Guests see this part at chest height: it covers a camera that looks down at the floor from the front of a serving robot. 1,200 are needed a year.

Origin: middle of the upright's front cover at the height of two 3.2 mm holes at y ±47.5; x forward, z up, mm.

- The cover's face is slightly crowned, radius about 706 in plan, and leans back by 0.7°. The hood must close against it without a gap.
- The holes can be reached by screwdriver from behind the cover only; no fastening may show.
- The camera is 18 × 80 and 20 deep. Its lens face is centred at x 11.2, z -9.7, and looks forward and down, 30° from vertical. Its back reaches 6.6 mm into an opening in the cover, 83 wide and 37 high, centred at z 2, which the hood must cover.
- A flat infrared-passing pane, 19 × 78 × 1 with 3 mm corners, goes before the lenses, its outer face 3 mm from them.
- Wiped daily; steam and splashes; knocks from trays. The camera is live, so the material must be flame retardant.

The camera's angle shapes the hood. Its lower face is parallel to the lenses and 3 mm ahead of them, and from its tip, 26 mm in front of the cover, a steep top runs back up to the cover. Nothing can be put down on it, and water runs off.

It is a hollow wedge open at the back, which suits injection moulding: the tool opens towards the cover, and a slide forms the window. PC-ABS V0 takes knocks and is flame retardant. Walls are 2 mm, and the sides taper by about 1° for release.

The width of 110 mm follows from the 80 mm camera with a screw boss on either side of it. The bosses run forward from the cover into the hood, with pilot holes for 2.9 mm thread-forming screws driven from behind. With holes only as deep as the screws need, each boss would be solid for nearly 12 mm between its pilot hole and the steep top, and 6 mm thick there against walls of 2 mm, so a sink mark would show where the screws are. The pilot holes therefore run 11 mm deeper, narrowing to 1.9 mm at their ends; that leaves about 2 mm to the outer face. The pins that form them are 23 mm long and only about 2 mm thick, so they must be replaceable in the tool. The ring round each hole is still 2.2 mm thick, and a 2 mm wall hides only about 1.2 mm, so a fainter mark can remain: the steep top also gets a fine spark-eroded texture, and the first mouldings must be checked for marks in slanting light.

The pane sits flush in a rebate, bonded on a ledge all round. The rebate's sloping sides leave a groove round the pane, 0.85 mm wide at the face and 0.2 mm at the ledge, which would collect dirt; after bonding it is filled flush with neutral-cure silicone. The rear edge follows the cover's crown and lean. Visible edges are blended at 2.6 mm.

The part in CadQuery (millimetres):

```python
"""Camera hood, drawn in the robot's place: the origin is on the floor at the robot's middle, and the brief's origin lies at x 219, z 1022."""

import math
import cadquery as cq

DRAFT = 0.6
DECK_EDGE = 352
UPRIGHT_BACK = 162
UPRIGHT_HALF = 70
SEAM_FOOT, SEAM_TOP, FRONT_CROWN = 220, 211, 7
NECK_Z, NECK_SLOPE, NECK_DEPTH = 1100, 42, 37
HOOD_TIP, HOOD_TOP, HOOD_HALF, HOOD_LOOK, HOOD_PANE = (246, 1018), 1059, 55, 30, (19, 78)
HOOD_SCREW = (213, 47.5, 1022)


def sin(degrees):
    return math.sin(math.radians(degrees))


def cos(degrees):
    return math.cos(math.radians(degrees))


def tan(degrees):
    return math.tan(math.radians(degrees))


def boss(side, d, tip, root):
    """A drafted boss or core pin, d across at its tip; tip and root are measured forward from the screw's place."""
    x, y, z = HOOD_SCREW
    length = abs(root - tip)
    return cq.Solid.makeCone(
        d / 2,
        d / 2 + length * tan(DRAFT),
        length,
        cq.Vector(x + tip, side * y, z),
        cq.Vector(root - tip, 0, 0),
    )


def front_body(behind):
    """The crowned front of the upright, up the seam from the deck to the knee."""
    knee = NECK_Z + (NECK_DEPTH - (SEAM_TOP - UPRIGHT_BACK) * sin(NECK_SLOPE)) / cos(NECK_SLOPE)
    down = cq.Vector(SEAM_FOOT - SEAM_TOP, 0, DECK_EDGE - knee)
    half, edge = UPRIGHT_HALF - 5, FRONT_CROWN - 3
    return (
        cq.Workplane(cq.Plane(origin=(SEAM_TOP, 0, knee), xDir=(0, 1, 0), normal=down))
        .moveTo(-half, -behind)
        .lineTo(-half, edge)
        .threePointArc((0, FRONT_CROWN), (half, edge))
        .lineTo(half, -behind)
        .close()
        .extrude(down.Length)
    )


def hood_body(depth=0):
    x, z = HOOD_TIP
    rise = (HOOD_TOP - z) / 30
    profile = (
        cq.Workplane("XZ")
        .polyline([(x, z), (x - 50, z + 50 * rise), (x - 50, z - 50 * tan(HOOD_LOOK))])
        .close()
    )
    if depth:
        profile = profile.offset2D(-depth)
    back, front = HOOD_HALF + 0.5 - depth, HOOD_HALF - 0.5 - depth
    sides = (
        cq.Workplane("XY")
        .polyline([(190, -back), (250, -front), (250, front), (190, back)])
        .close()
        .extrude(1200)
    )
    return profile.extrude(60, both=True).intersect(sides).edges("not <X").fillet(2.6 - depth)


def hood_opening():
    """The rebated window in the hood's lower face; silicone fills the groove round the pane."""
    x, z = HOOD_TIP
    plane = cq.Plane(
        origin=(x - 16.5 * cos(HOOD_LOOK), 0, z - 16.5 * sin(HOOD_LOOK)),
        xDir=(cos(HOOD_LOOK), 0, sin(HOOD_LOOK)),
        normal=(-sin(HOOD_LOOK), 0, cos(HOOD_LOOK)),
    )

    def window(depth, grow):
        return (
            cq.Sketch()
            .rect(HOOD_PANE[0] + 2 * grow, HOOD_PANE[1] + 2 * grow)
            .vertices()
            .fillet(3 + grow)
            .moved(cq.Location(cq.Vector(0, 0, depth)))
        )

    rebate = cq.Workplane(plane).placeSketch(window(-1, 1.5), window(1, 0.2)).loft(ruled=True)
    light = cq.Workplane(plane).placeSketch(window(0.5, -1.2), window(2.5, -2.5)).loft(ruled=True)
    return rebate.union(light)


cavity = hood_body(2)
for side in (-1, 1):
    cavity = cavity.cut(boss(side, 5.8, 0, 40))

hood = hood_body().cut(cavity).cut(front_body(behind=30))
for side in (-1, 1):
    hood = hood.cut(boss(side, 1.87, 27, 0))  # pilot holes, run on past the screws to lessen sink marks
hood = hood.cut(hood_opening())

result = hood
```
